Two small cameras on a drone's nose need a removable cover that leaves their view open; the yearly need is 20. From the craft's centre on the floor, x rearward, the cameras pivot at x = -134, z = 186 mm, centred at y = ±14. Their 14 mm lenses point 10 degrees up and reach x = -152, and the tilt is adjusted now and then. The nose face behind leans back 40 degrees from upright, passing through x = -146 at z = 159. It offers M2 threads facing forward at (-140, ±30.5, 171) and facing up at (-118, ±24.5, 196). Propeller blades sweep a radius of 114 mm round (-140, ±163) at about z = 165, so the cover must stay clear of them.

I make the cover as a faceted shell with 1.8 mm walls, sintered upright in PA12. The slanted faces need no supports in the powder, and 20 a year pays for no mould.

The back is cut to the nose's 40 degree lean and stops 0.3 mm short of it, so that the cover rests on its screw bosses alone. At the top this cut would run out to a feather edge, so I end the cover at x = -112 with a small flat.

Each lens looks through a slot 24 mm wide and 26 mm tall. Its outer edges stand about 6 mm ahead of the 8 mm glass. A slot of 15 mm would just frame the 14 mm lens, but across the full glass only 2 × atan((7.5 - 4) / 6), about 60 degrees, would stay clear from side to side, while the lens's mouth is flared for about 100. The 24 mm clear about 100 degrees and leave a 4 mm bar between the two. The height leaves room to change the tilt.

Four bosses inside take the M2 screws, two from the front and two from above, with their heads sunk in counterbores. The screws pull in two directions and hold the cover down and back. The widest corner is 39.5 mm from the centreline, which leaves over 9 mm to the blades. A small scoop is cut in each front corner.

The part in CadQuery (millimetres):

```python
"""Camera housing."""

import math
import cadquery as cq


def sin(a): return math.sin(math.radians(a))


def cos(a): return math.cos(math.radians(a))


def tan(a): return math.tan(math.radians(a))


SIDES = (-1, 1)  # left, right
PRINTED_M2 = 2.5


def both(points):
    """Each point on the left and on the right."""
    return [(p[0], s * p[1], *p[2:]) for p in points for s in SIDES]


WALL = 2
NOSE_X = -146
NOSE_Z = 159
BROW_LEAN = 40


def brow(w, z, back=0): return (NOSE_X + (z - NOSE_Z) * tan(BROW_LEAN) + back, w, z)


HOUSING = [(-142, 30, 202), (-100, 29, 200.5), (-157, 33, 188), (-156, 32, 170), (-145, 37.5, 158), (-133, 39.5, 174), (-110, 36, 160)]
EYE_Y = 14
EYE_SLOT = (24, 26, 185.5)  # width, height, middle; the width clears the lens's 100 degrees
HOUSING_FRONT_SCREWS, HOUSING_TOP_SCREWS = both([(-140, 30.5, 171)]), both([(-118, 24.5, 196)])  # faces of their inserts
HOUSING_SCOOP, HOUSING_REAR = (-154, 33.5, 170, 3.5), -112  # x, y, floor, radius


def behind(point, normal):
    """A large block behind the plane through this point."""
    return cq.Workplane(cq.Plane(origin=point, normal=normal)).rect(1000, 1000).extrude(-1000)


def facets(corners):
    """A point and the outward normal of each facet of the convex hull."""
    points = [cq.Vector(*p) for p in corners]
    found = []
    for a in points:
        for b in points:
            for c in points:
                normal = (b - a).cross(c - a)
                if normal.Length < 1e-6 or any(normal.dot(p - a) > 1e-6 for p in points):
                    continue
                normal = normal.normalized()
                if all(normal.dot(other) < 1 - 1e-9 for _, other in found):
                    found.append((a, normal))
    return found


def core(corners, inset):
    """The faceted body through these corners and their mirror images, with every facet set in."""
    body = cq.Workplane("XY").box(1000, 1000, 1000)
    for point, normal in facets(both(corners)):
        body = body.intersect(behind(point - normal * inset, normal))
    return body.solids()


def skin(corners, radius=WALL):
    """The same body at full size, with rounded edges."""
    body = core(corners, radius)
    return body.shell(radius).union(body)


def make_camera_housing():
    bosses = (
        cq.Workplane("ZY")
        .pushPoints([(z, y, -x) for x, y, z in HOUSING_FRONT_SCREWS])
        .circle(3.6)
        .extrude(20)
        .union(cq.Workplane("XY").pushPoints(HOUSING_TOP_SCREWS).circle(3.6).extrude(8))
        .union(
            cq.Workplane("XY", origin=(0, 0, HOUSING_SCOOP[2] - 1.5))
            .pushPoints(both([HOUSING_SCOOP[:2]]))
            .circle(HOUSING_SCOOP[3] + 1.5)
            .extrude(25)
        )
        .intersect(core(HOUSING, 0.8))
    )
    scoops = (
        cq.Workplane("XY", origin=(0, 0, HOUSING_SCOOP[2]))
        .pushPoints(both([HOUSING_SCOOP[:2]]))
        .circle(HOUSING_SCOOP[3])
        .extrude(30)
    )
    eyes = (
        cq.Workplane("YZ", origin=(-140, 0, 0))
        .pushPoints([(s * EYE_Y, EYE_SLOT[2]) for s in SIDES])
        .slot2D(EYE_SLOT[1], EYE_SLOT[0], 90)
        .extrude(-25)
    )
    housing = (
        skin(HOUSING, 1)
        .cut(core(HOUSING, 1.8))
        .union(bosses)
        .cut(behind(brow(0, NOSE_Z, -0.4), (-cos(BROW_LEAN), 0, sin(BROW_LEAN))))
        .intersect(behind((HOUSING_REAR, 0, 0), (1, 0, 0)))  # a land in place of a feather edge
        .cut(scoops)
        .cut(eyes)
    )
    return (
        housing
        .copyWorkplane(cq.Workplane("ZY"))
        .pushPoints([(z, y, 24.5 - x) for x, y, z in HOUSING_FRONT_SCREWS])
        .cboreHole(PRINTED_M2, 2 * 2.3, 20, 25)
        .copyWorkplane(cq.Workplane("XY"))
        .pushPoints([(x, y, z + 12.5) for x, y, z in HOUSING_TOP_SCREWS])
        .cboreHole(PRINTED_M2, 2 * 2.3, 10, 13)
    )


result = make_camera_housing()
```
